Just ahead of its shoulder joint, a robot's box-shaped arm is open on top for access, and its floor would bend there like a plate. This part has to stop that. Coordinates: x from the shoulder axis along the arm, y from its middle, z from the floor's upper face.
- Place: across the arm, centred on x 64. The inner wall faces are at y ±75.
- Screws and washers of the joint reach to x 48, and a cable stand begins at x 78.
- Floor pockets at y ±31, each 8.6 × 19 mm and 3 deep.
- The sloping roof's underside is at z 91.
- Cables cross within y ±16, their lowest line at z 78, and move as the arm swings.
- Load: about 450 N m passes from the joint's boss into the two walls.
- Floor, 10 mm thick, and walls are aluminium; 100 a year.

What counts here is bending stiffness across the floor, and a plate on edge gives most of it for its weight. The rib is 8 mm 5052, laser-cut flat and welded to floor and walls. It is 84 mm high at the walls, under the roof, and 66 mm under the cables. Even there its section is 8 × 66³/12 = 192,000 mm⁴, as much as a strip of 10 mm floor 2.3 m wide.

The saddle under the cables leaves them 12 mm of air. Its sides rise at 45°, with R10 at their foot. Two feet, 14 mm wide and 2.5 deep, drop into the floor's pockets and hold the rib in place for welding. The lower outer corners are cut off by 4 mm, clear of the seam between floor and wall. Tumbling takes off the laser's burr before the welding.

The model, in CadQuery:

```python
"""Shoulder rib, drawn flat: x runs across the arm from its middle, y up from the floor's upper face, and z along the arm, from 60 mm ahead of the shoulder axis."""

import cadquery as cq

END_Y = 79
WALL_T = 4
RIB_T = 8
RIB_H = 84
SADDLE_Y, SADDLE_H, SADDLE_R = 22, 66, 10  # the harness crosses the rib over a saddle with 45 degree sides
FOOT_Y = 31
FOOT_W = 14
FOOT_H = 2.5

FOOT = [(FOOT_Y - FOOT_W / 2, 0), (FOOT_Y - FOOT_W / 2, -FOOT_H), (FOOT_Y + FOOT_W / 2, -FOOT_H), (FOOT_Y + FOOT_W / 2, 0)]


def left_and_right(side):
    return side + [(-x, y) for x, y in reversed(side)]


def rib_blank():
    y = END_Y - WALL_T
    side = [*FOOT, (y - 4, 0), (y, 4), (y, RIB_H), (SADDLE_Y + RIB_H - SADDLE_H, RIB_H), (SADDLE_Y, SADDLE_H)]
    return cq.Workplane("XY").polyline(left_and_right(side)).close()


saddle_corners = cq.selectors.BoxSelector(
    (-SADDLE_Y - 1, SADDLE_H - 1, 0), (SADDLE_Y + 1, SADDLE_H + 1, RIB_T)
)

result = rib_blank().extrude(RIB_T).edges("|Z").edges(saddle_corners).fillet(SADDLE_R)
```
